- Needed: 5,000 a year, about 1 euro and under 20 g each.
- Job: clamps four quadcopter arm roots from above and is the floor for the electronics.
- Datum: craft centre, +y forward.
- Below: flat arm roots cover the area round the centre, so nothing may stand proud of the underside there. M3 x 12 screws come up at (±21.8, ±20.3) through 8 mm of other parts and need a thread here.
- Above: a board stack on a 30.5 mm square about the centre needs M3 threads standing about 15 mm up, which must not turn with their nuts. Boards with 20 mm square M2 holes fit at the centre and at (0, -49.1), with screws from below.
- Rear posts, 5 mm across, at (±12, -29.25) and (±12, -69), with M3 screws from below.
- Aerial leads are tied down at the tail.
- Camera bay ahead of y = 28 stays free. Its two rear posts, 5.6 mm across their knurl, pass this plate at (±12, 29.25) and so reach back to y = 26.45.
- Load: each arm pushes inward with 304 N in the plate's plane, 34.5° from x.

Two arms push 500 N across the centre line. About 40 mm of solid plate, 2.5 mm thick, takes that at 5 MPa, so low-cost phenolic sheet is strong enough. Milling cuts the outline and the pockets.

The 12 mm screws pass 8 mm of other parts and this plate, which leaves 1.5 mm for a nut. Press nuts therefore sit on top, in sharp-edged 4.25 mm seats within lobes of 6.3 mm radius.

For the stack, knurled studs are pressed in from below and cannot turn. Pockets 5 mm across and 0.6 mm deep sink their 0.5 mm heads, so the plate still lies flat on the roots. The 1.9 mm left gives the knurl its grip in a 3.05 mm hole.

Both 20 mm patterns are countersunk to 4.2 mm underneath for the same flatness. Slots 1.7 mm wide take cable ties. The tongue behind the roots has windows to save weight, and the front edge ends short of the camera bay and clears its posts by 3 mm.

The model, in CadQuery:

```python
"""Upper plate."""

import math
import cadquery as cq

BOTTOM_T = 2.5
LEAD_IN = 0.3
M3_HOLE = 3.2
M2_HOLE = 2.2
NUT_SEAT_D = 4.25  # the nut asks for a sharp-edged hole of 4.22 to 4.30
STUD_SEAT_D = 3.05  # the stud asks for a sharp-edged hole of 3.00 to 3.08 in 1.6 of laminate or more
STUD_POCKET_D, STUD_POCKET_DEPTH = 5, 0.6  # deeper than the head, so that the plate lies flat on the arms
DIAGONAL = 315
DIAGONAL_ANGLE = 36.1  # from +x
ARM_ANGLE = 34.5  # from +x


def polar(length, angle):
    angle = math.radians(angle)
    return cq.Vector(length * math.cos(angle), length * math.sin(angle))


MOTOR = polar(DIAGONAL / 2, DIAGONAL_ANGLE)
OUTER_SCREW_X = -128
STANDOFF_X = 12
STANDOFF_NEAR_Y, STANDOFF_FAR_Y = 29.25, 69
RIM = 3.5  # from a standoff's axis to the plate's edge
HALF_W = STANDOFF_X + RIM
LOBE_R = 6.3
STACK_PITCH = 30.5  # flight controller pattern 30.5 x 30.5, M3
BOARD_PITCH, BOARD_SINK = 20, 4.2  # board pattern 20 x 20, countersunk M2
REAR_BOARD_Y = -(STANDOFF_NEAR_Y + STANDOFF_FAR_Y) / 2
UPPER_FORK = (0, 16, 4)
UPPER_WAIST = (19, -1, 24)
UPPER_TAIL = [(HALF_W, -39, 32), (HALF_W, -72.3, 3), (4, -74.6, 1.5), (0, -68.7, 2.5)]
UPPER_WINDOWS = [
    [(0, -24.8, 1.5), (4.9, -28.8, 3), (4.8, -32, 1.5), (0, -33.6, 4)],
    [(0, -49, 1.2), (5.8, -63, 2), (0, -67, 4)],
]
UPPER_SIDE_WINDOWS = [[(4.3, -40.6, 0.8), (9.3, -45.5, 2), (9.3, -55.5, 0.8), (4.3, -46.5, 2)]]
TIE_W = 1.7
TAIL_TIE = (6, -69.3, 4, 0)  # x, y, length, angle
LOBE_TIE = (20.6, 8.7, 4, 60)


def pair(x, y):
    return [(x, y), (-x, y)]


def four(x, y):
    return pair(x, y) + pair(x, -y)


def from_arm(x):
    """Where a point of the front right arm's centre line lies in the craft."""
    point = MOTOR + polar(x, ARM_ANGLE)
    return point.x, point.y


OUTER_SCREW = from_arm(OUTER_SCREW_X)
OUTER_SCREWS = four(*OUTER_SCREW)
FRONT_STANDOFFS = pair(STANDOFF_X, STANDOFF_NEAR_Y) + pair(STANDOFF_X, STANDOFF_FAR_Y)
REAR_STANDOFFS = [(x, -y) for x, y in FRONT_STANDOFFS]
STACK_SCREWS = four(STACK_PITCH / 2, STACK_PITCH / 2)
BOARD_HOLES = [(x, y + at) for at in (0, REAR_BOARD_Y) for x, y in four(BOARD_PITCH / 2, BOARD_PITCH / 2)]


def flipped(corners):
    return [(-x, y, r) for x, y, r in reversed(corners)]


def whole(half):
    """A half outline and its mirror image across the centre line."""
    return half + flipped([corner for corner in half if corner[0]])


def lobe(before, centre, radius, after):
    """The corner between two others whose rounding is the given circle."""
    centre = cq.Vector(*centre)
    a, b = cq.Vector(*before[:2]) - centre, cq.Vector(*after[:2]) - centre
    way = -math.copysign(1, a.cross(b).z)
    n = polar(1, math.degrees(math.atan2(a.y, a.x) + way * math.acos(radius / a.Length)))
    m = polar(1, math.degrees(math.atan2(b.y, b.x) - way * math.acos(radius / b.Length)))
    corner = centre + (n + m) * (radius / (1 + n.dot(m)))
    return corner.x, corner.y, radius


def rounded(*outlines):
    """A workplane with a closed wire for each list of corners."""
    sketch = cq.Workplane("XY")
    for corners in outlines:
        points = [cq.Vector(x, y) for x, y, _ in corners]
        for i, (_, _, radius) in enumerate(corners):
            point = points[i]
            back = (points[i - 1] - point).normalized()
            ahead = (points[(i + 1) % len(points)] - point).normalized()
            half_angle = back.getAngle(ahead) / 2
            reach = radius / math.tan(half_angle)
            start, end = point + back * reach, point + ahead * reach
            middle = point + (back + ahead).normalized() * (radius / math.sin(half_angle) - radius)
            sketch = sketch.lineTo(start.x, start.y) if i else sketch.moveTo(start.x, start.y)
            sketch = sketch.threePointArc((middle.x, middle.y), (end.x, end.y))
        sketch = sketch.close()
    return sketch


def windows(on_centre, at_sides):
    return rounded(*map(whole, on_centre), *at_sides, *map(flipped, at_sides))


def upper_outline():
    x, y = OUTER_SCREW
    front, rear = lobe(UPPER_FORK, (x, y), LOBE_R, UPPER_WAIST), lobe(UPPER_WAIST, (x, -y), LOBE_R, UPPER_TAIL[0])
    return whole([UPPER_FORK, front, UPPER_WAIST, rear, *UPPER_TAIL])


def tie_slots():
    sketch = cq.Workplane("XY")
    for x, y, length, angle in (TAIL_TIE, LOBE_TIE):
        sketch = sketch.pushPoints([(x, y)]).slot2D(length, TIE_W, angle)
        sketch = sketch.pushPoints([(-x, y)]).slot2D(length, TIE_W, -angle)
    return sketch


UNDERSIDE = cq.Plane(origin=(0, 0, 0), xDir=(-1, 0, 0), normal=(0, 0, -1))


def is_pocket_rim(edge):
    """Whether an edge is a full circle of the stud pockets' size."""
    return len(edge.Vertices()) == 1 and abs(edge.radius() - STUD_POCKET_D / 2) < 1e-4


plate = (
    rounded(upper_outline())
    .extrude(BOTTOM_T)
    .cut(windows(UPPER_WINDOWS, UPPER_SIDE_WINDOWS).extrude(BOTTOM_T))
    .cut(tie_slots().extrude(BOTTOM_T))
)
plate = (
    plate.copyWorkplane(cq.Workplane(UNDERSIDE))
    .pushPoints(OUTER_SCREWS)
    .hole(NUT_SEAT_D)
    .pushPoints(REAR_STANDOFFS)
    .cskHole(M3_HOLE, M3_HOLE + 2 * LEAD_IN, 90)
    .pushPoints(STACK_SCREWS)
    .cboreHole(STUD_SEAT_D, STUD_POCKET_D, STUD_POCKET_DEPTH)
    .faces("<Z")
    .edges("%CIRCLE")
    .filter(is_pocket_rim)
    .chamfer(LEAD_IN)
    .pushPoints(BOARD_HOLES)
    .cskHole(M2_HOLE, BOARD_SINK, 90)
)

result = plate
```
